We need the piece that joins a cart pusher's floor to the seat above its drive axle, one on each side. Heights are from the ground. The floor's flat underside is at 241 mm. The top of the seat, a steel plate 40 mm wide and 128 mm long fore and aft, is at 186.9 mm. The seat is centred over the axle, and the floor reaches past it on all sides. Two M10 bolts, 49 mm ahead of and behind the axle, stand 3 mm out of the seat's top and must stay clear.

Each hanger carries about 700 N of weight. At full drive, its tyre also pushes with 485 N, fore and aft, at ground level. The place is wet and gritty. We build 1,200 a year.

The push at the ground matters more than the weight, because it bends the hanger fore and aft. A flat web in that plane is the direct answer: 10 mm S235, laser cut, with no bends. It is welded to floor and seat, then coated with the chassis.

The web is 54.1 mm high, which fills the gap. It is 74 mm long at the seat, so its ends stop short of the bolt tips and leave room for the weld. Toward the floor it widens to 128 mm, where the lever is longest and a longer seam spreads the load into the sheet.

At the seat the moment is 485 N x 0.187 m = 91 N m. The section modulus is 10 x 74² / 6 = 9,127 mm³, so the stress is about 10 MPa. The thickness serves sideways stiffness and welding more than strength.

The part in FreeCAD (millimetres):

```python
"""Axle hanger. Web that carries the body's weight and the drive's torque between floor and seat. Drawn with x forward and y up, from the middle of the seat's top; the thickness runs along z."""

import FreeCAD as App
import Part
from FreeCAD import Vector

T_FLANGE = 10
FLOOR_Z = 241
TYRE_D = 305
AXLE_Z = TYRE_D / 2
SLEEVE = 50
CLAMP_HALF = 64
HANGER_FOOT = 37
SLEEVE_SEAT = SLEEVE / 2 - 0.6  # from the axle's centre up to the seat's underside: half the square rubber sleeve round the axle, less 0.6 that its 4 mm wall is squeezed

height = FLOOR_Z - AXLE_Z - SLEEVE_SEAT - T_FLANGE
profile = Part.makePolygon([
    Vector(-HANGER_FOOT, 0, 0),
    Vector(HANGER_FOOT, 0, 0),
    Vector(CLAMP_HALF, height, 0),
    Vector(-CLAMP_HALF, height, 0),
    Vector(-HANGER_FOOT, 0, 0),
])
hanger = Part.Face(profile).extrude(Vector(0, 0, T_FLANGE))

result = hanger
Part.show(result)
```
